The white left boot of a show robot needs a dark accent strap over its toe. It is decoration only and carries no load except a cleaning cloth.

Measure from the leg's vertical axis, with y to the back and z up from the floor. The toe's skin is a smooth loft along y, with superellipse sections of exponent 2.6. At y = −105 it spans x ±79 and z 52 to 297. Toward y = −248 it would span x ±73 and z 66 to 288, but its last 84 mm close in a dome. The boot's ankle rises through the back of the toe, with fuller sections of exponent 3.4 to 4: with +x to the robot's left, its skin spans x −82 to 80 and y −170 to 90 at z = 250, and x −83 to 78 and y −146 to 89 at z = 300. The boot stands in a pocket whose side walls are 87 mm from the axis at the pocket's floor, z = 164, and the surrounding deck is at z = 248. The strap's ends should vanish below that deck. Forty a year, for indoor use.

Because the toe curves both ways, a flat strip would crease or lift at its edges. I print the strap in PA12 to the toe's own shape, so it drops into one position and can be bonded over its whole inner face. It is then filled and painted black.

The outer face is the toe's skin moved out by 2.5 mm. That is thick enough to handle and sand, and it leaves more than 5 mm to the pocket's walls. The rear edge is thinner: the ankle's skin comes out through the toe's there, the strap is trimmed to it, and near z = 260 the edge runs out to nothing on both sides. So thin an edge prints ragged, and must be sanded back by about 2 mm, to where it is some 0.8 mm thick, before the strap is bonded.

In side view the strap is 25 mm wide and slants: it crosses the top of the toe near y = −170 and runs down and back to about z = 190. Both ends therefore finish over 50 mm below the deck, out of sight, and need no styled tips.

The part in build123d (millimetres):

```python
"""Left toe band."""

import functools
import math
from bisect import bisect
from itertools import accumulate
from build123d import *

POCKET_Z = 164
ANKLE = [(POCKET_Z - 8, -81, 81, -178, 90, (3.4, 4)), (250, -82, 80, -170, 90, (3.4, 4)), (300, -83, 78, -146, 89, (3.8, 4)),
         (340, -85, 76, -111, 88, (4.5, 4)), (370, -86, 73, -88, 87, (4.5, 4)), (428, -88, 67, -42, 86, (4, 4))]
TOE = [(-248, -73, 73, 66, 288, 2.6), (-105, -79, 79, 52, 297, 2.6)]
TOE_NOSE = 84
TOE_BAND = [(-190, 300), (-166, 308), (-108, 196), (-132, 188)]  # side view
TRIM_T = 1.5
ALONG_Y = Plane((0, 0, 0), x_dir=(-1, 0, 0), z_dir=(0, 1, 0))


def section(z, x0, x1, y0, y1, n0, n1):
    """A closed outline at height z. n0 and n1 say how full its y0 and y1 sides are: 2 is an ellipse, 6 nearly square."""
    x, y, fine = (x0 + x1) / 2, (y0 + y1) / 2, []
    for k in range(721):
        s, c = math.sin(k * math.pi / 360), math.cos(k * math.pi / 360)
        n = n1 if c > 0 else n0
        r = (abs(s) ** n + abs(c) ** n) ** (-1 / n)
        fine.append((x - (x1 - x) * r * s, y + (y1 - y) * r * c))
    run = [0, *accumulate(math.dist(a, b) for a, b in zip(fine, fine[1:]))]
    points = []
    for k in range(28):
        s = run[-1] * k / 28
        i = bisect(run, s) - 1
        t = (s - run[i]) / (run[i + 1] - run[i])
        points.append(Vector(*(a + (b - a) * t for a, b in zip(fine[i], fine[i + 1])), z))
    return Wire([Edge.make_spline(points, periodic=True, parameters=list(range(29)))])


def rounded(first, second, depth, how):
    """Rows that close an end over depth: as a "dome", or "flat" with an edge of that radius."""
    out = []
    for f in (0.15, 0.4, 0.6, 0.8, 0.93, 1):
        t = depth * (1 - math.sqrt((1 - f * f) / (1 - 0.15 ** 2))) / (second[0] - first[0])
        z, x0, x1, y0, y1, *full = (a + (b - a) * t for a, b in zip(first, second))
        dx, dy = ((x1 - x0) / 2 * (1 - f), (y1 - y0) / 2 * (1 - f)) if how == "dome" else (abs(depth) * (1 - f),) * 2
        out.append((z, x0 + dx, x1 - dx, y0 + dy, y1 - dy, *full))
    return out


def even(rows):
    """Rows at even steps, on smooth curves that follow the given ones."""
    steps = [math.hypot(b[0] - a[0], max(abs(v - u) for u, v in zip(a[1:5], b[1:5]))) for a, b in zip(rows, rows[1:])]
    rates = [[(v - u) / h for u, v in zip(a, b)] for a, b, h in zip(rows, rows[1:], steps)]
    slopes = [rates[0], *([2 * p * q / (p + q) if p * q > 0 else 0 for p, q in zip(a, b)] for a, b in zip(rates, rates[1:])), rates[-1]]
    out, count = [], min(4 * len(rows) - 5, 22)
    for i in range(count):
        s, k = i * sum(steps) / (count - 1), 0
        while k < len(steps) - 1 and s > steps[k]:
            s, k = s - steps[k], k + 1
        t, h = s / steps[k], steps[k]
        out.append([(1 + 2 * t) * (1 - t) ** 2 * a + t * (1 - t) ** 2 * h * p + t * t * (3 - 2 * t) * b + t * t * (t - 1) * h * q
                    for a, b, p, q in zip(rows[k], rows[k + 1], slopes[k], slopes[k + 1])])
    return [out[0], *([(a + 2 * b + c) / 4 for a, b, c in zip(*three)] for three in zip(out, out[1:], out[2:])), out[-1]]


def sculpt(rows, wall=0, start=None, end=None, at=Plane.XY):
    """A smooth solid through rows (z, x0, x1, y0, y1, n). start, end: (depth, "dome" or "flat") closes that end.
    With wall: the same form moved inward by that much, or outward if wall is negative; it then runs past an open end."""
    rows = [(*r[:5], *(r[5] if isinstance(r[5], tuple) else (r[5], r[5]))) for r in rows]
    near = [(rows[max(k - 1, 0)], rows[min(k + 1, len(rows) - 1)]) for k in range(len(rows))]
    rows = [(r[0], *(r[i] + wall * math.hypot(1, (b[i] - a[i]) / (b[0] - a[0])) * (1 if i % 2 else -1) for i in range(1, 5)), *r[5:]) for r, (a, b) in zip(rows, near)]
    for way, how in ((1, start), (-1, end)):
        first, *rest = rows[::way]
        first = (first[0] + way * (wall if how else -bool(wall)), *first[1:])
        rows = ((rounded(first, rest[0], way * max(how[0] - wall, 2), how[1]) if how else [first]) + rest)[::way]
    return Solid.make_loft([at * section(*r) for r in even(rows)])


def across(points, x0, x1):
    """A prism along x over a side view (y, z); a third number rounds that corner."""
    return Solid.extrude(Plane.YZ.offset(x0) * polygon(points), (x1 - x0, 0, 0))


def polygon(points):
    """A face with corners (u, v) or (u, v, radius)."""
    edges, ends = [], []
    for before, corner, after in zip(points[-1:] + points[:-1], points, points[1:] + points[:1]):
        p = Vector(*corner[:2])
        if len(corner) == 2:
            ends.append((p, p))
            continue
        a, b = (Vector(*before[:2]) - p).normalized(), (Vector(*after[:2]) - p).normalized()
        half = math.radians(a.get_angle(b)) / 2
        ends.append((p + a * corner[2] / math.tan(half), p + b * corner[2] / math.tan(half)))
        edges.append(Edge.make_three_point_arc(ends[-1][0], p + (a + b).normalized() * corner[2] * (1 / math.sin(half) - 1), ends[-1][1]))
    edges += [Edge.make_line(a[1], b[0]) for a, b in zip(ends, ends[1:] + ends[:1]) if (a[1] - b[0]).length > 1e-6]
    face = Face(Wire(edges))
    return face if face.normal_at().Z > 0 else -face


def cut(*solids):
    add(list(solids), mode=Mode.SUBTRACT)


@functools.cache
def ankle(wall=0):
    return sculpt(ANKLE, wall, end=(10, "flat"))


@functools.cache
def toe(wall=0):
    return sculpt(TOE, wall, start=(TOE_NOSE, "dome"), at=ALONG_Y)


@functools.cache
def make_left_toe_band():
    with BuildPart() as band:
        add(sculpt(TOE, -TRIM_T - 1, start=(TOE_NOSE, "dome"), at=ALONG_Y) & across(TOE_BAND, -100, 100))
        cut(toe(), ankle())
    return band.part


result = make_left_toe_band()
```
